- Carries the light of a backplane lamp to the front of a server drive tray.
- Datum (mm): x forward from the rear end of the tray's side rail, z up from the lamp's axis.
- The lamp shines along x into the end at x = 0, z = 0.
- The light must come out facing forward at x = 158, z = -4.
- The pipe lies inside the rail, in a space 1.6 deep. Screws and windows beside its path keep it at z = 0 until x = 140.
- Fitted by hand from the side; no load. Air at 10 to 35 °C, warmed by up to 15 K.
- Two per tray: 200,000 a year.

The space is 1.6 mm deep, so a round pipe of 1.4 mm lies in it with 0.2 to spare. Clear polycarbonate stands the warmth and takes handling at this slenderness.

The pipe runs straight for 145.5 mm, past the screws and windows, then steps down 4 mm through two opposite bends of about 41 degrees. Their radius is 8 mm, nearly six diameters. A sharper bend would let more light out through its side. A last straight piece of about 2 mm points the light forward.

All bends lie in one plane, so a polished mould can part along it without slides. The gate sits in the middle of the length, because a gate mark on an end face would scatter the light. Brightness at the front is to be tested.

The part in OpenSCAD (millimetres):

```openscad
// Light pipe.

$fn = 96;

PLAY = 0.2;
RAIL_X = 2.5;
NOSE_X = 160.3;
PIPE_D = 1.4;
PIPE_BEND_X = 148;
PIPE_R = 8;
PIPE_DROP = 4;

eps = 0.01;

// A length of straight pipe along x.
module straight(length) {
    rotate([0, 90, 0])
        cylinder(d = PIPE_D, h = length);
}

// A bend about the origin in the xz plane, counterclockwise from the angle start.
module elbow(start, sweep) {
    rotate([90, 0, 0])
        rotate(start)
            rotate_extrude(angle = sweep)
                translate([PIPE_R, 0])
                    circle(d = PIPE_D);
}

// A light pipe runs straight along the rail, then steps down to the height where its light comes out.
module pipe() {
    angle = acos(1 - PIPE_DROP / (2 * PIPE_R));
    bend = PIPE_R * sin(angle);
    rest = NOSE_X + PLAY - PIPE_BEND_X - 2 * bend;
    run = PIPE_BEND_X - RAIL_X;
    lap = eps / PIPE_R * 180 / PI; // the bends overlap where they meet

    union() {
        straight(run + eps);
        translate([run, 0, -PIPE_R])
            elbow(90 - angle - lap, angle + lap);
        translate([run + 2 * bend, 0, PIPE_R - PIPE_DROP])
            elbow(270 - angle - lap, angle + lap);
        translate([run + 2 * bend - eps, 0, -PIPE_DROP])
            straight(rest + eps);
    }
}

pipe();
```
